- The lid under the electronics of a small sealed servo, outline 40 × 20 mm with R1.5 corners. Needed: 10,000 a year.
- Measure from the outline's centre on the joint face; x toward the lead, depths downward.
- The case above has an oval room, R8.55 about x −9.35 and 10, 1.3 deep, with a rebate for a 0.6 mm O-ring.
- A Ø17 motor at x −9.35 hangs 1.6 below the joint.
- A circuit board 15 wide, x −17.5 to 15.8, has its underside at depth 3.0. Under it go a foam pad, 1.4 high when squeezed, and a 0.2 film.
- A rubber grommet with a 6.3 × 2.8 neck leaves at the lead end, centred at depth 1.2, and must be gripped. A tongue on it, 5.6 wide and up to 0.6 above the joint, backs the O-ring there.
- Four M2 × 30 pan heads, Ø3.5 × 1.3, at 35.5 × 15.5. Their threads start 22.4 above the joint. Nothing may stand proud below.
- Splashed with mud; 8 mm free below the joint.

Pad and film under the board put the floor 4.6 mm below the joint. With 1 mm of floor the cover is 5.6 mm high. It is milled from 6061-T6 and anodised, like the rest of a case that must carry heat.

An R8.52 lip, 1.1 mm high, enters the case's oval room with 0.03 mm a side and backs the O-ring. The motor fills the room at its own end, so the lip stops at x −5.5 and a Ø17.2 relief clears the can.

The grommet sits in an open notch 5.6 mm wide and 2.5 mm high. That squeezes its neck by about 11% both ways once the case closes over it. The notch cuts the lip too, and the grommet's tongue takes the lip's place behind the O-ring.

Open corner recesses 1.5 mm deep sink the 1.3 mm screw heads. They also set 3.5 mm of screw in the far thread. Under each head a Ø3 × 0.3 gland takes a 0.4 mm O-ring. The screw holes run outside the joint's O-ring, so these four keep mud and water from passing the heads to the shanks and threads, not out of the electronics. A little water can still creep to the shanks between the joint faces.

The part in build123d (millimetres):

```python
"""Bottom cover. z = 0 is its underside and z points up; the joint face is at z = 5.6."""

from build123d import *

BODY_L, BODY_W, CORNER_R = 40, 20, 1.5
BOTTOM_H = 5.6
EDGE_BREAK = 0.3
LEAD_IN = 0.3
SCREW_PITCH = (35.5, 15.5)
SCREW_CLEAR = 2.2
RECESS_R, RECESS_DEPTH = 2.25, 1.5
SCREW_GLAND_D = 3
SCREW_GLAND_DEPTH = 0.3
LIP_R = 8.52
LIP_INNER_R = 7.8
LIP_H = 1.1
OUTPUT_X = 10
LAST_CENTRES, FIRST_CENTRES = 10.65, 8.7
CENTRE_X = OUTPUT_X - LAST_CENTRES
MOTOR_X = CENTRE_X - FIRST_CENTRES
FLOOR_T, MOTOR_RELIEF_D, MOTOR_RELIEF_Z, LIP_END_X = 1, 17.2, 3.6, -5.5
NOTCH_W = 5.6
NOTCH_Z = 3.1
UP = (Align.CENTER, Align.CENTER, Align.MIN)
DOWN = (Align.CENTER, Align.CENTER, Align.MAX)


def level(z):
    return Plane.XY.offset(z)


def oval(radius, x0=None, x1=None):
    """A round-ended outline from x0 to x1; without them its ends are struck from x = 10 and -10."""
    x0, x1 = -OUTPUT_X - radius if x0 is None else x0, OUTPUT_X + radius if x1 is None else x1
    with BuildSketch() as outline:
        with Locations(((x0 + x1) / 2, 0)):
            SlotOverall(x1 - x0, 2 * radius)
    return outline.sketch


def recess_outline():
    """The four open corners that take the screw heads."""
    with BuildSketch() as outline:
        with GridLocations(SCREW_PITCH[0] + 2 * RECESS_R, SCREW_PITCH[1] + 2 * RECESS_R, 2, 2):
            RectangleRounded(4 * RECESS_R, 4 * RECESS_R, RECESS_R)
    return outline.sketch


with BuildPart() as cover:
    with BuildSketch():
        RectangleRounded(BODY_L, BODY_W, CORNER_R)
    extrude(amount=BOTTOM_H)
    chamfer(cover.edges().group_by(Axis.Z)[0], EDGE_BREAK)
    extrude(recess_outline(), RECESS_DEPTH, mode=Mode.SUBTRACT)
    # Lip and board room
    extrude(level(BOTTOM_H) * oval(LIP_R), LIP_H)
    chamfer(cover.edges().group_by(Axis.Z)[-1], LEAD_IN)
    extrude(level(FLOOR_T) * oval(LIP_INNER_R), BOTTOM_H + LIP_H, mode=Mode.SUBTRACT)
    # Room for the motor, notch for the grommet
    with Locations((LIP_END_X, 0, BOTTOM_H)):
        Box(BODY_L, BODY_W, LIP_H, align=(Align.MAX, Align.CENTER, Align.MIN), mode=Mode.SUBTRACT)
    with Locations((MOTOR_X, 0, BOTTOM_H)):
        Cylinder(MOTOR_RELIEF_D / 2, BOTTOM_H - MOTOR_RELIEF_Z, align=DOWN, mode=Mode.SUBTRACT)
    with Locations((BODY_L / 2, 0, NOTCH_Z)):
        Box(BODY_L / 4, NOTCH_W, BOTTOM_H, align=UP, mode=Mode.SUBTRACT)
    with GridLocations(*SCREW_PITCH, 2, 2):
        Cylinder(SCREW_CLEAR / 2, BOTTOM_H, align=UP, mode=Mode.SUBTRACT)
        Cylinder(SCREW_GLAND_D / 2, RECESS_DEPTH + SCREW_GLAND_DEPTH, align=UP, mode=Mode.SUBTRACT)

result = cover.part
```
